Four of these carry the plastic canopy of a spraying drone above its upper frame plate, 400 a year. Taking the plate's top face as datum, the canopy's inner face lies 24 mm higher and parallel to it. An M3 stud stands 7 mm up out of the plate on the post's axis, and from above an M3 x 8 screw comes through the canopy's 2 mm wall on the same axis. Somebody leaning on the canopy can put 100 N on one post. It must go on and off with a hand tool each time the plate is lifted, and it gets damp but not soaked.

The post is a spacer with a thread at each end, so I cut it from hexagon bar in 6061: saw to 24 mm, drill and tap. No other shaping is needed.

The hexagon is 7 mm across flats. That gives a spanner a grip to turn the post down on its stud, and leaves 2 mm of wall beside an M3 thread. Under 100 N the threaded section, about 35 mm², sees 3 MPa, so strength does not set the size.

Both threads are 9 mm deep. The stud needs 7 mm and the canopy screw 6 mm, so neither bottoms before it clamps. The core holes run 1.5 mm deeper for the tap, which leaves 3 mm solid in the middle. Both ends are alike, so the post cannot be fitted upside down.

The part in build123d (millimetres):

```python
"""Canopy post."""

from functools import cache
from build123d import *

PITCH = {3: 0.5, 4: 0.7, 5: 0.8, 8: 1.25}
PLATE_T, CORE_H = 2, 17
SPACER_FLATS = 7
SPACER_TAP = 9
CANOPY_WALL = 2
SEAT_H = 45
DECK_H = CORE_H + PLATE_T
Z = Vector(0, 0, 1)


def rod(d, start, end, mode=Mode.ADD):
    way = Vector(end) - Vector(start)
    extrude(Plane(start, z_dir=way) * Face(Wire.make_circle(d / 2)), way.length, way.normalized(), mode=mode)


def hole(d, start, end):
    rod(d, start, end, Mode.SUBTRACT)


def tapped(d, mouth, way, depth):
    """A blind thread, with its core hole three pitches deeper."""
    hole(d, mouth, Vector(mouth) + way * depth)
    hole(d - PITCH[d], mouth, Vector(mouth) + way * (depth + 3 * PITCH[d]))


def hexagon_pillar(length):
    with BuildPart() as p:
        with BuildSketch():
            RegularPolygon(SPACER_FLATS / 2, 6, major_radius=False)
        extrude(amount=length)
        tapped(3, (0, 0, 0), Z, SPACER_TAP)
        tapped(3, Z * length, -Z, SPACER_TAP)
    return p.part


POST_L = SEAT_H - CANOPY_WALL - DECK_H


@cache
def make_canopy_post():
    return hexagon_pillar(POST_L)


result = make_canopy_post()
```
